- Front end of an indoor stepper motor that drives a screw directly: it centres the rotor and takes 375 N of thrust, both ways. 2,000 a year.
- Datum: motor axis, in the face on the stator stack; distances run forward.
- Stator: 35 mm square, bore 20 mm. The rotor's cores start 2.2 mm inside it. Windings stand 3 mm out of the stack, and two pegs on their carrier 4.2 mm, from 11.1 mm off the axis to an octagon 30.2 mm across flats.
- Bearing pair: 19 mm outside, from 1.5 to 11.5 mm. A 13 mm shaft collar passes behind it.
- Threaded ring, M20 × 0.5, in front of the pair: 3 mm of thread, then a 1.5 mm nose, ending flush at 16 mm. It is tightened to 6 N m.
- Mounting: face at 8 mm, against a bracket with a 22 mm bore.
- M3 screws on a 26 mm square: four from behind and four from the front share the same holes, 3.4 mm of thread each.

Rotor, stator and bracket all take their centre from this cap, so I cast the shape and turn the fits. It is A380, die cast with 1.6° of draft outside and 4° in the winding pocket, then painted.

The pilot, mounting face, 19 mm bearing seat and fine thread are turned in one chucking. The 20 mm spigot follows, held from that pilot. It is 1.8 mm long and stops 0.4 mm short of the cores.

The bearings rest on a lip with a 16.5 mm opening, 3.3 mm thick. The pilot is 8 mm long because part of the pair and the ring sit inside it. Behind the chamfered mouth its thinnest wall, at the thread's relief, is 0.88 mm. Tightening pulls there with 6 / (0.2 × 0.020) = 1.5 kN, or about 26 MPa.

The pocket is 4.8 mm deep, which clears the 4.2 mm pegs and leaves a 3.2 mm front wall. The four M3 holes go right through, so both sets of screws can use them.

CAD program (CadQuery, mm):

```python
"""Front cap."""

from math import cos, radians, sin, tan
import cadquery as cq

EDGE = 0.3
BEARING_71800 = (10, 19, 5, 13.1)
PAIR_L = 2 * BEARING_71800[2]
MOTOR_W = 35
MOTOR_HOLES = 26
PILOT_D = 22
PILOT_H = 8                     # it houses the thrust bearings' ring, inside the bracket
CAP_L = 8
CAP_CORNER = 2.4
CAP_DRAFT = 1.6
POCKET_R, POCKET_DEEP, POCKET_DRAFT, POCKET_FILLET = 15.5, 4.8, 4, 0.8
SPIGOT_H = 1.8
LIP_D = 16.5
BOSS_D, BOSS_RELIEF = 21.4, 0.2
BORE_D = 20
POLES = 8
RING_D = 20
RING_L = 4.5
RING_RELIEF = (RING_D + 0.2, 1.5)
PILOT_FIT_D = PILOT_D - 0.04
POLE_STEP = 360 / POLES


def revolved(profile):
    """A solid of revolution about z from (radius, z) points."""
    return cq.Workplane("XZ").polyline(profile).close().revolve(360, (0, 0, 0), (0, 1, 0))


def cap_pocket():
    """The room for the end turns round the cap's bearing boss; this cap has no notch."""
    slope = tan(radians(POCKET_DRAFT))
    corner_r = POCKET_R / cos(radians(POLE_STEP / 2))
    angles = [radians((i + 0.5) * POLE_STEP) for i in range(POLES)]
    boss = cq.Solid.makeCone(
        BOSS_D / 2, BOSS_D / 2 + POCKET_DEEP * slope, POCKET_DEEP, pnt=cq.Vector(0, 0, BOSS_RELIEF)
    )
    return (
        cq.Workplane("XY")
        .polyline([(corner_r * cos(a), corner_r * sin(a)) for a in angles])
        .close()
        .extrude(POCKET_DEEP, taper=POCKET_DRAFT)
        .cut(cq.Workplane(obj=boss))
        .faces(">Z")
        .edges()
        .fillet(POCKET_FILLET)
    )


def cap_body():
    """A die-cast end cap, with z = 0 on the stack."""
    outline = cq.Sketch().rect(MOTOR_W, MOTOR_W).vertices().chamfer(CAP_CORNER)
    return (
        cq.Workplane("XY")
        .placeSketch(outline)
        .extrude(CAP_L, taper=CAP_DRAFT)
        .cut(cap_pocket())
    )


face = CAP_L + PILOT_H
ring_seat = face - RING_L
bearing_r = BEARING_71800[1] / 2

spigot = (
    cq.Workplane("XY", origin=(0, 0, -SPIGOT_H))
    .circle(BORE_D / 2)
    .extrude(SPIGOT_H + BOSS_RELIEF)
    .faces("<Z")
    .edges()
    .chamfer(EDGE)
)
pilot = (
    cq.Workplane("XY", origin=(0, 0, CAP_L))
    .circle(PILOT_FIT_D / 2)
    .extrude(PILOT_H)
    .faces(">Z")
    .edges()
    .chamfer(EDGE)
)

# the ring's seat and its relief, the bearings' seat and the lip, from the face down
bore = revolved([
    (0, face),
    (RING_D / 2 + EDGE, face),
    (RING_D / 2, face - EDGE),
    (RING_D / 2, ring_seat + RING_RELIEF[1]),
    (RING_RELIEF[0] / 2, ring_seat + RING_RELIEF[1]),
    (RING_RELIEF[0] / 2, ring_seat),
    (bearing_r + EDGE, ring_seat),
    (bearing_r, ring_seat - EDGE),
    (bearing_r, ring_seat - PAIR_L),
    (LIP_D / 2, ring_seat - PAIR_L),
    (LIP_D / 2, -SPIGOT_H),
    (0, -SPIGOT_H),
])
motor_holes = (
    cq.Workplane("XY")
    .rarray(MOTOR_HOLES, MOTOR_HOLES, 2, 2)
    .circle(3 / 2)
    .extrude(CAP_L)
)

result = cap_body().union(spigot).union(pilot).cut(bore).cut(motor_holes)
```
